In a motor stator with twelve tooth coils, each slot holds the sides of two coils of different phases, with up to 460 V rms between them. They leave a gap of 1.9 mm along the slot's middle plane, open to the bore at radius 26.5 mm; the copper beside it lies between radius 31.4 and 48.4 mm, and the slot ends at about 50 mm, but at 48.7 mm inside the end insulators' sleeves, which reach 6 mm into it from both ends. The stack is 76 mm long. Beyond it the coil ends curve away from each other, and epoxy later fills what is left. The piece is slid in endwise after winding, at 72,000 a year, and must bear 150 °C.

A flat strip is enough here, as the gap is straight and open at both ends. I die cut it from 0.25 mm aramid paper card, which takes up little of the 1.9 mm and leaves the epoxy a way in on both sides.

The width is 22 mm. Placed from the bore outward, it reaches radius 48.5 mm, so it overlaps the copper by about 5 mm inward, just covers it outward and stays 0.2 mm clear of the sleeves, so it can't be made wider. The length is 88 mm, 6 mm more than the stack at each end. By there the outer turns have curved well apart, and the resin alone parts the phases. Corners of 3.5 mm radius keep the strip from catching on the wire as it slides in.

The part in build123d (millimetres):

```python
"""Phase separator, flat on z = 0 about its own middle: x runs along the stack, and y outward from the bore, with y = 0 at radius 37.5."""

from functools import cache
from build123d import *

SHEETS = 152
SHEET_T = 0.5
STACK_L = SHEETS * SHEET_T
LINER_T, SEPARATOR_W, SEPARATOR_OVER = 0.25, 22, 6  # aramid paper in each slot, and between its two phases from the bore outward
LABEL_R = 3.5
SEPARATOR = (STACK_L + 2 * SEPARATOR_OVER, SEPARATOR_W)


@cache
def make_phase_separator():
    with BuildPart() as strip:
        with BuildSketch():
            RectangleRounded(*SEPARATOR, LABEL_R)
        extrude(amount=LINER_T)
    return strip.part


result = make_phase_separator()
```
